A wound stator needs its coils locked, sealed against condensation and thermally tied to the steel. Heights below are from the stack's plain end.

- Stack: 0 to 21 mm, 70 mm outside, bore 51, with 24 slots that open 2 mm wide. A groove down its outside, 2 mm wide and 0.7 deep, keys it in the housing and must stay open.
- Coil ends reach 2.73 mm past each end of the stack, between radii 26.7 and 32.6 mm. Wires between them rise to 25.9 mm under the board.
- A board, 65.5 mm across and 0.8 thick, has its underside at 27.5 mm and its outer face must stay free. Three sensors hang from it down to 24.2 mm, with their inner faces at radius 26.1.
- Six wire tails rise through the board at radius 30.8 mm. A thermistor bead, 1.6 mm across, stands in the end of one slot from 19 to 22.5 mm, and its two leads rise to the board.
- A housing shoulder with an opening of 68.05 mm seats on the stack's bare end at the board.
- A rotor 49.92 mm across enters from the plain end and turns in the bore.
- Copper loss is 52 W continuous, with the winding near 110 °C.
- 10,000 a year.

Heat has to cross from wire to steel without air in between, so I cast alumina-filled epoxy, 1.2 W/mK, under vacuum round the finished winding. It fills the slots between the coils, which joins the two end caps into one piece that can't come off.

The bore is 51 mm, level with the teeth, and leaves the rotor 0.54 mm. That puts 1.2 mm of resin beside the end turns and 0.6 in front of the sensors. The plain cap is 3.8 mm high, 1.07 over the coils. Its bore has a 0.3 mm chamfer where the rotor enters, and its rim a 1 mm radius.

Both caps are 68 mm across at the stack, which lets the one at the board pass the housing's shoulder, and taper by 3° to leave the mould. At the board end the resin runs up round the board's edge and holds it. The plain cap is finished on a lathe, which stops short of the steel and leaves a 0.4 mm skin on that shoulder.

The model, in FreeCAD:

```python
"""Potting."""

import math
import FreeCAD as App
import Part
from FreeCAD import Vector

STACK_D = 70  # goes into a housing bore 0.05 to 0.1 larger, against a shoulder 1 wide
BORE_D = 51
SHEET = 0.35
SHEETS = 60
STACK_L = SHEETS * SHEET  # within 0.2, varnish included: it is gauged under pressure, and a sheet is added or left out
TEETH, POLES = 24, 28
TOOTH_PITCH = 360 / TEETH
HALF_PITCH = math.radians(TOOTH_PITCH / 2)
TOOTH_W = 2.6  # 1.3 T unloaded, 1.65 T at peak torque
TOOTH_TIP = 0.65
YOKE = 2.3
SLOT_OPENING = 2
SLOT_MOUTH = BORE_D / 2 + TOOTH_TIP
SLOT_FLOOR = STACK_D / 2 - YOKE
GROOVE_W, GROOVE_DEPTH, GROOVE_R = 2, 0.7, 0.2  # clocks the sheets, and keys the stack in its housing
GROOVE_AT = -30
COAT = 0.13
WIRE_D = 0.6  # bare; it comes enamelled, class 180
WIRE_PITCH = 0.65  # over the enamel
WIRE_BEND_R = 0.9
LINK_ROW, WIDE_LINK_ROW = 1.5, 5  # rows by which a link swerves round a lead, or round the thermistor's place
ENTRY_WRAP = 70  # of the first turn, over the tooth's end
FIRST_TOOTH = -30
PHASE_STEP = -2 * TOOTH_PITCH  # three like windings; the board takes the middle one in reverse
COILS = [(0, 1), (1, -1), (6, -1), (7, 1), (12, 1), (13, -1), (18, -1), (19, 1)]  # teeth clockwise from the first, and sense
TURN_SIDE = TOOTH_W / 2 + COAT + WIRE_PITCH / 2
TURN_OUTER = round((SLOT_FLOOR - COAT - WIRE_PITCH / 2 - (TURN_SIDE + WIRE_PITCH) * math.sin(HALF_PITCH)) / math.cos(HALF_PITCH), 2)
COIL_BUILD = COAT + 2 * WIRE_PITCH  # on each flank of a tooth
LOW_Z, HIGH_Z = STACK_L + 3.55, STACK_L + 4.55  # levels of the wire between coils
CROSSOVER = [(29.5, 10, HIGH_Z), (27.9, 22.5, HIGH_Z), (29.4, 33, LOW_Z), (29.2, 53, LOW_Z),
             (30.3, 61, LOW_Z), (30.3, 69, LOW_Z)]  # radius, degrees on, level
CAP_D = STACK_D - 2  # at the stack, so that the housing's shoulder passes over it
CAP_DRAFT = 3
PLAIN_CAP_H, PLAIN_CAP_R = 3.8, 1
BOARD_CAP_H = 6.5  # from the bare shoulder, whatever the stack's length
LIP_R = 0.3  # on the resin that runs up round the board's edge
SKIN = 0.4  # resin on the plain end's shoulder: the turning tool stops short of the steel, whatever the stack's length
COIL_INNER, COIL_OUTER = BORE_D / 2 + 1.2, CAP_D / 2 - 1.4  # the end turns lie between these walls of resin
LEAD_IN = 0.3  # where the rotor enters
INSERT_PLAY = 0.07  # left round the board's edge, where the resin in truth lies tight
BOARD_D, BOARD_T = 65.5, 0.8
BOARD_FLAT, BOARD_FLAT_AT = 0.3, 92  # clocks the board in the soldering jig
BOARD_Z = STACK_L + BOARD_CAP_H
BOARD_TOP = BOARD_Z + BOARD_T
TAIL_R = 30.8
TAIL_START, TAIL_END = -30.5, 49.5  # where the first winding's tails rise
TAIL_OUT = 0.2  # above the board, in the solder
HALL_SLOT = -7.5 * TOOTH_PITCH
HALL_TIMING = 30  # electrical degrees off the slot, so that the latches switch as the delta's line voltages pass zero
HALL_AT = [HALL_SLOT + HALL_TIMING / (POLES / 2) - 60 * k for k in range(3)]  # 120 electrical degrees apart
HALL_R = 26.9  # to the pins
HALL_DROP = 0.3  # from the board to the body, which so keeps 0.5 off the end turns
HALL_W, HALL_H, HALL_T, HALL_BEVEL = 4.1, 3, 1.6, 0.6  # flat TO-92 (SIP-3) package of the SS41F
NTC_AT = -124.5
NTC_PAD_R = 31.2
BEAD_D, BEAD_L = 1.6, 3.5
BEAD_TOOTH, BEAD_ROW, BEAD_Z = -8 * TOOTH_PITCH, 1.5, STACK_L + 1.5
BEAD_ALONG = TURN_OUTER - BEAD_ROW * WIRE_PITCH
BEAD_ASIDE = TURN_SIDE + WIRE_PITCH + math.sqrt((BEAD_D + WIRE_D) ** 2 - WIRE_PITCH ** 2) / 2
BEAD_R, BEAD_AT = math.hypot(BEAD_ALONG, BEAD_ASIDE), BEAD_TOOTH - math.degrees(math.atan2(BEAD_ASIDE, BEAD_ALONG))
NTC_WAY = [(BEAD_R, BEAD_AT, BEAD_Z, 0.9, 1.5), (NTC_PAD_R, NTC_AT, BOARD_Z, 1.3, 3.3)]

ORIGIN, UP = Vector(0, 0, 0), Vector(0, 0, 1)


def polar(radius, angle, z=0):
    return Vector(radius * math.cos(math.radians(angle)), radius * math.sin(math.radians(angle)), z)


def round_at(radius, angle, z=0):
    """A place on a circle, with x pointing outward."""
    return App.Placement(polar(radius, angle, z), App.Rotation(UP, angle))


def lean(height, angle):
    """How far a drafted face falls back over that height."""
    return height * math.tan(math.radians(angle))


def slot_half_width(x, inset=0):
    """Half the width of a slot between parallel teeth, x from the axis along the slot's middle."""
    return x * math.tan(HALF_PITCH) - (TOOTH_W / 2 + inset) / math.cos(HALF_PITCH)


def slot_corners(inset=0):
    """The corners of a slot, with its flanks moved in by so much."""
    return [Vector(x, side * slot_half_width(x, inset), 0)
            for x, side in ((SLOT_MOUTH, -1), (SLOT_FLOOR, -1), (SLOT_FLOOR, 1), (SLOT_MOUTH, 1))]


def prism(corners, height):
    return Part.Face(Part.makePolygon(corners + corners[:1])).extrude(Vector(0, 0, height))


def make_groove():
    """The groove, through the skin."""
    groove = Part.makeBox(2 * GROOVE_DEPTH, GROOVE_W, SKIN, Vector(-GROOVE_DEPTH, -GROOVE_W / 2, -SKIN))
    groove = groove.makeFillet(GROOVE_R, [e for e in groove.Edges if abs(e.Length - SKIN) < 0.01])
    return groove.transformed(round_at(STACK_D / 2, GROOVE_AT).toMatrix())


def on_tooth(tooth, sense, row, side, z):
    """A point on a coil's wire: its row counts from the yoke; side is 1 or 2 for the layer where the wire goes down, -1 or -2 where it comes up, and 0 over the tooth."""
    across = math.copysign(TURN_SIDE + (abs(side) - 1) * WIRE_PITCH, side * sense) if side else 0
    turn = App.Rotation(UP, FIRST_TOOTH - tooth * TOOTH_PITCH)
    return turn.multVec(Vector(TURN_OUTER - row * WIRE_PITCH, across, z))


def coil_entry(coil, level):
    """The wire comes down behind the turns at the tooth's root, and goes round its edge into the slot."""
    low = STACK_L + lean(TURN_SIDE, ENTRY_WRAP / 2)
    high = low + lean(TURN_SIDE, 90 - ENTRY_WRAP)
    return [on_tooth(*coil, *place) for place in ((-0.5, 0, level), (-0.5, 0, high), (0, 1, low), (0, 1, STACK_L))]


def coil_exit(coil, level):
    return [on_tooth(*coil, 0, -2, z) for z in (STACK_L, level)]


def lead_corners():
    """The wire outside the coils: the first tail, four links to a next tooth, three crossovers, and the last tail."""
    tip = BOARD_TOP + TAIL_OUT
    leads = [[polar(TAIL_R, TAIL_START, tip), polar(TAIL_R, TAIL_START, HIGH_Z), *coil_entry(COILS[0], LOW_Z)]]
    for done, following in zip(COILS, COILS[1:]):
        if following[0] - done[0] > 1:
            way = [polar(radius, FIRST_TOOTH - done[0] * TOOTH_PITCH - on, z) for radius, on, z in CROSSOVER]
        elif done[1] > 0:
            way = [on_tooth(*following, LINK_ROW, -2, LOW_Z)]
        else:
            way = [on_tooth(*coil, WIDE_LINK_ROW, 1, HIGH_Z) for coil in (done, following)]
        leads.append([*coil_exit(done, way[0].z), *way, *coil_entry(following, way[-1].z)])
    return leads + [[*coil_exit(COILS[-1], LOW_Z), polar(TAIL_R, TAIL_END, LOW_Z), polar(TAIL_R, TAIL_END, tip)]]


def corner_bends(corners, radius=WIRE_BEND_R):
    """A bend at each corner, as (start, middle, end)."""
    bends = []
    for before, corner, after in zip(corners, corners[1:], corners[2:]):
        into, out = (corner - before).normalize(), (after - corner).normalize()
        half = into.getAngle(out) / 2
        setback = radius * math.tan(half)
        middle = corner + (out - into).normalize() * (radius / math.cos(half) - radius)
        bends.append((corner - into * setback, middle, corner + out * setback))
    return bends


def lead_ways():
    """Each lead as its first point, its bends and its last point. One that enters a coil ends with an end turn's curve."""
    *entering, last = lead_corners()
    ways = [(lead[0], corner_bends(lead[:-1]) + corner_bends(lead[-3:], TURN_SIDE)) for lead in entering]
    return ways + [(last[0], corner_bends(last), last[-1])]


def wire_path(first, bends, last=None):
    edges, reached = [], first
    for start, middle, end in bends:
        edges += [Part.LineSegment(reached, start).toShape(), Part.Arc(start, middle, end).toShape()]
        reached = end
    if last is not None:
        edges.append(Part.LineSegment(reached, last).toShape())
    return Part.Wire(edges)


def make_hall_body():
    """The latch's face, with its two bevels, looks to -x; its pins stand at x = 0."""
    x, y = HALL_T / 2, HALL_W / 2
    corners = [Vector(-x, -y + HALL_BEVEL, 0), Vector(-x + HALL_BEVEL, -y, 0), Vector(x, -y, 0),
               Vector(x, y, 0), Vector(-x + HALL_BEVEL, y, 0), Vector(-x, y - HALL_BEVEL, 0)]
    return prism(corners, -HALL_DROP - HALL_H)


def make_thermistor():
    """The leads leave the bead at z = 0."""
    bead = Part.makeCylinder(BEAD_D / 2, BEAD_L, Vector(0, 0, -BEAD_L))
    return bead.makeFillet(0.4 * BEAD_D, [e for e in bead.Edges if e.BoundBox.ZMax < -BEAD_L / 2])


HALL_PLACES = [round_at(HALL_R, angle) for angle in HALL_AT]


def make_board(play=0):
    board = Part.makeCylinder(BOARD_D / 2 + play, BOARD_T)
    flat = Part.makeBox(2 * BOARD_FLAT, BOARD_D, BOARD_T, Vector(0, -BOARD_D / 2, 0))
    return board.cut(flat.transformed(round_at(BOARD_D / 2 - BOARD_FLAT + play, BOARD_FLAT_AT).toMatrix()))


def make_caps():
    """Both caps, not yet bored."""
    cap = CAP_D / 2
    plain = Part.makeCone(cap - lean(PLAIN_CAP_H, CAP_DRAFT), cap, PLAIN_CAP_H, Vector(0, 0, -PLAIN_CAP_H))
    plain = plain.makeFillet(PLAIN_CAP_R, [e for e in plain.Edges if e.BoundBox.ZMax < -PLAIN_CAP_H + 0.1])
    height = BOARD_TOP - STACK_L
    board = Part.makeCone(cap, cap - lean(height, CAP_DRAFT), height, Vector(0, 0, STACK_L))
    board = board.makeFillet(LIP_R, [e for e in board.Edges if e.BoundBox.ZMin > BOARD_TOP - 0.1])
    return plain, board


def make_lane():
    """The resin in one slot, along +x: the opening, and the lane between the two coils."""
    lane = prism(slot_corners(COIL_BUILD), STACK_L)
    opening = Part.makeBox(4 * TOOTH_TIP, SLOT_OPENING, STACK_L, Vector(SLOT_MOUTH - 2 * TOOTH_TIP, -SLOT_OPENING / 2, 0))
    return lane.fuse(opening).removeSplitter()


def potting_outside():
    """Both caps, and the resin in the slots that joins them."""
    plain, board = make_caps()
    lane = make_lane()
    skin = Part.makeCylinder(STACK_D / 2, SKIN, Vector(0, 0, -SKIN))
    skin = skin.cut(Part.makeCylinder(SLOT_FLOOR, SKIN, Vector(0, 0, -SKIN))).cut(make_groove())
    outside = plain.fuse(skin).removeSplitter()
    lanes = [lane.rotated(ORIGIN, UP, (k + 0.5) * TOOTH_PITCH) for k in range(TEETH)]
    outside = outside.multiFuse([board, *lanes]).removeSplitter()
    bore = Part.makeCylinder(BORE_D / 2, PLAIN_CAP_H + BOARD_TOP + 2, Vector(0, 0, -PLAIN_CAP_H - 1))
    outside = outside.cut(bore)
    entrance = [e for e in outside.Edges
                if e.BoundBox.ZMax < -PLAIN_CAP_H + 0.1 and e.BoundBox.XMax < BORE_D / 2 + 1]
    return outside.makeChamfer(LEAD_IN, entrance)


def winding_rooms():
    """The room that the coils take. The resin that soaks in between and under the turns is left out"""
    x, y = COIL_INNER, TOOTH_W / 2 + COIL_BUILD
    outline = Part.Wire([
        Part.LineSegment(Vector(x, y, 0), Vector(x, y, STACK_L)).toShape(),
        Part.Arc(Vector(x, y, STACK_L), Vector(x, 0, STACK_L + y), Vector(x, -y, STACK_L)).toShape(),
        Part.LineSegment(Vector(x, -y, STACK_L), Vector(x, -y, 0)).toShape(),
        Part.Arc(Vector(x, -y, 0), Vector(x, 0, -y), Vector(x, y, 0)).toShape(),
    ])
    coil = Part.Face(outline).extrude(Vector(COIL_OUTER - COIL_INNER, 0, 0))
    return [coil.rotated(ORIGIN, UP, k * TOOTH_PITCH) for k in range(TEETH)]


def wire_room(way):
    """An octagon round the wire. Every lead starts upright."""
    corner_r = WIRE_D / 2 / math.cos(math.pi / 8)
    corners = [way[0] + polar(corner_r, 45 * k) for k in range(8)]
    octagon = Part.makePolygon(corners + corners[:1])
    return wire_path(*way).makePipeShell([octagon], True, False)


def board_room():
    """The room that the board takes, with its latches. z = 0 is the board's underside."""
    body = make_hall_body()  # the resin between the leads is left out
    halls = [body.transformed(place.toMatrix()) for place in HALL_PLACES]
    return make_board(INSERT_PLAY).multiFuse(halls).removeSplitter()


def potted_rooms():
    """The rooms of all that the resin is cast round."""
    leads = [wire_room(way) for way in lead_ways()]
    sections = []
    for radius, angle, z, deep, wide in NTC_WAY:
        ellipse = Part.Wire(Part.Ellipse(Vector(0, wide / 2, 0), Vector(-deep / 2, 0, 0), ORIGIN).toShape())
        sections.append(ellipse.transformed(round_at(radius, angle, z).toMatrix()))
    way = Part.makeLoft(sections, True, True)
    bead = make_thermistor().transformed(round_at(BEAD_R, BEAD_AT, BEAD_Z).toMatrix())
    return [*winding_rooms(), board_room().translated(Vector(0, 0, BOARD_Z)), way, bead,
            *[lead.rotated(ORIGIN, UP, k * PHASE_STEP) for k in range(3) for lead in leads]]


def make_potting():
    return potting_outside().cut(potted_rooms()).removeSplitter()


result = make_potting()
Part.show(result)
```
